A toothed belt lifts the door of a delivery robot. One bracket must hold its motor, idler and end sensors in line; 1,000 a year.

Datum: motor's mounting face x 0, shaft axis y 0, shelf surface z 0.
- Stands between the shelf and a top plate at z 348, both of 2 mm aluminium; M4 screws at x 16, y 22 and 42, at both ends, all from above. The shelf has nuts for them, the top plate clearance holes.
- Gearmotor on the side x < 0: shaft 8 mm at z 23, M4 threads at y −9 and 33, 14 above and below the shaft.
- Belt runs at x 20 to an idler at z 331 on an M5 screw; it needs tensioning by a few millimetres.
- Two M8 sensors along x, at y −12, z 53 and 305.
- A lead's clip, M3, at y 38, z 198.
- The belt draws pulley and idler together with up to 110 N.
- Room: y −35 to 80, but up to z 21 only from y −23, behind the shelf's upturned front edge.

Motor, idler and sensors all mount on one upright plane, and the fixings lie on two level ones. That is a C: a web with a foot at each end, bent from 2 mm steel. The holes that set the belt's line are cut in one flat blank, so no adjustment is needed between parts.

The web is 74 mm wide at the feet, enough for the motor's pattern, and 348 mm high. Both feet are 24 mm long and point to the belt's side, which leaves the other side to the motor and to two stiffening flanges.

The belt runs 19 mm from the web's middle, so its pull bends the web: 110 N × 19 mm = 2.1 N m. At the weakest section, beside the 12 mm shaft hole, 62 × 2 mm are left, and the stress is about 51 MPa. Mild sheet takes that easily.

A flat web would be too limp, though, to keep the shafts parallel. It would have I = 74 × 2³ / 12 = 49 mm⁴, and over the 308 mm between the shafts the pull could tilt each by 2,090 × 308 / (2 × 210,000 × 49) = 0.031 rad, or 1.8°, toward the other. The feet would hold back part of this, but they stand on thin plates; a toothed belt wants its shafts parallel within about 0.25°. So the web has a 12 mm flange along both upright edges, folded to the motor's side. The flanges stand at y −28 and 58, 6 mm outside the feet's edges, so that their bends run clear of the feet's and need no relief cuts. The front flange runs from z 26, above the shelf's front edge, past the sensors' nuts and the gearbox, which ends at y −18; the rear one starts at z 48, above the motor; both end at z 340. That makes I about 1,540 mm⁴ with both flanges and 860 mm⁴ with one. The flanges also move the neutral axis to 20.2 mm from the belt, which raises the moment to 2,220 N mm. Even without the feet's help, the shafts then lean toward each other by 2,220 / 210,000 × (283 / 1,540 + 22 / 860 + 3 / 49) = 0.0029 rad, or 0.16° in all.

The idler's hole is an upright slot with 8 mm of travel, which tensions the belt. Of this 7.5 mm can be used, 5 down and 2.5 up from z 331, where the idler's 25 mm flanges meet the upper foot. The upper foot has 5.4 mm holes for pressed-in nuts, since its screws come from above; the lower foot has clearance holes.

The part in FreeCAD (millimetres):

```python
"""Drive mast. Carries the door's motor, idler and end sensors between shelf and top plate; x = 0 is its web's face on the motor's side, z = 0 the shelf's surface, and the motor's shaft lies at y = -152."""

import math

import FreeCAD as App
import Part
from FreeCAD import Vector

X, Y, Z = Vector(1, 0, 0), Vector(0, 1, 0), Vector(0, 0, 1)
CLEAR = {3: 3.4, 4: 4.5, 5: 5.5, 6: 6.6, 8: 8.4, 10: 10.5}  # ISO 273 clearance holes
CLINCH_HOLE = {4: 5.4}
DOOR_TRAVEL = 260
SHEET = 2
SHELF_Z = 545
ROOF_Z = 895
SHELF_TOP = SHELF_Z + SHEET
BELT_Y = -152
PULLEY_Z = 570
IDLER_Z = 878
SHAFT_D = 8
MAST_X, MAST_Y, MAST_FOOT, MAST_SCREW_X, MAST_SCREW_Y = 52, (-174, -100), 24, 68, (-130, -110)
MAST_FLANGE, MAST_FLANGE_LOW, MAST_FLANGE_TOP = 12, (26, 48), 340  # the front one starts above the shelf's edge, the rear one above the motor
MOTOR_HOLES = [(y, z) for y in (-9, 33) for z in (-14, 14)]
GRIP_Z = 596
MAST_CLIP = (-114, 745)
SENSOR_Y = -164
SENSOR_Z = (GRIP_Z + 4, GRIP_Z + DOOR_TRAVEL - 4)


def bent(points, t):
    """The section of a strip along a middle line with square corners, all turning the same way, bent to an inside radius of one thickness."""
    first = (points[2] - points[1]).normalize()
    last = (points[-3] - points[-2]).normalize()
    sides, starts, ends = [], [], []
    for radius, side in ((t, t / 2), (2 * t, -t / 2)):
        edges = []
        at = points[0] + first * side
        starts.append(at)
        for before, corner, after in zip(points, points[1:], points[2:]):
            a = (before - corner).normalize()
            b = (after - corner).normalize()
            centre = corner + (a + b) * (1.5 * t)
            start, end = centre - b * radius, centre - a * radius
            middle = centre - (a + b) * (radius / math.sqrt(2))
            edges.append(Part.LineSegment(at, start).toShape())
            edges.append(Part.Arc(start, middle, end).toShape())
            at = end
        ends.append(points[-1] + last * side)
        edges.append(Part.LineSegment(at, ends[-1]).toShape())
        sides.append(edges)
    inside, outside = sides
    foot = Part.LineSegment(*starts).toShape()
    tip = Part.LineSegment(*ends).toShape()
    return Part.Face(Part.Wire(inside + [tip] + outside[::-1] + [foot]))


def pin(at, way, d, length):
    """A straight hole or rod, centred on a point."""
    return Part.makeCylinder(d / 2, length, at - way * (length / 2), way)


def slot(at, length, d, depth):
    """An upright slot cut along x, with its length between the centres of its ends."""
    r, h = d / 2, length / 2
    a, b = at + Vector(0, -r, -h), at + Vector(0, r, -h)
    c, e = at + Vector(0, r, h), at + Vector(0, -r, h)
    wire = Part.Wire([
        Part.Arc(a, at + Vector(0, 0, -h - r), b).toShape(),
        Part.LineSegment(b, c).toShape(),
        Part.Arc(c, at + Vector(0, 0, h + r), e).toShape(),
        Part.LineSegment(e, a).toShape(),
    ])
    return Part.Face(wire).extrude(X * depth)


MAST_SCREWS = [(MAST_SCREW_X, y) for y in MAST_SCREW_Y]

t, high, (front, rear) = SHEET, ROOF_Z - SHELF_TOP, MAST_Y
on = lambda y, z: Vector(0, y, z - SHELF_TOP)

section = bent([Vector(x, front, z) for x, z in ((MAST_FOOT, t / 2), (t / 2, t / 2), (t / 2, high - t / 2), (MAST_FOOT, high - t / 2))], t)
part = section.extrude(Y * (rear - front))

# flanges that keep the shafts parallel, set out so that their bends clear the feet's
flanges = []
for edge, way, low in ((front, -1, MAST_FLANGE_LOW[0]), (rear, 1, MAST_FLANGE_LOW[1])):
    fold = edge + way * 2.5 * t
    section = bent([Vector(t / 2, edge, low), Vector(t / 2, fold, low), Vector(t - MAST_FLANGE, fold, low)], t)
    flanges.append(section.extrude(Z * (MAST_FLANGE_TOP - low)))
part = part.fuse(flanges).removeSplitter()

holes = [Part.makeCylinder(SHAFT_D / 2 + 2, t, on(BELT_Y, PULLEY_Z), X)]
holes += [Part.makeCylinder(CLEAR[4] / 2, t, on(BELT_Y + y, PULLEY_Z + z), X) for y, z in MOTOR_HOLES]
holes += [Part.makeCylinder(CLEAR[8] / 2, t, on(SENSOR_Y, z), X) for z in SENSOR_Z]
holes.append(Part.makeCylinder(3 / 2, t, on(*MAST_CLIP), X))
holes.append(slot(on(BELT_Y, IDLER_Z - 1), 8, CLEAR[5], t))  # tensions the belt
holes += [pin(Vector(x - MAST_X, y, z), Z, d, 3 * t) for x, y in MAST_SCREWS for z, d in ((0, CLEAR[4]), (high, CLINCH_HOLE[4]))]

result = part.cut(holes).removeSplitter()
Part.show(result)
```
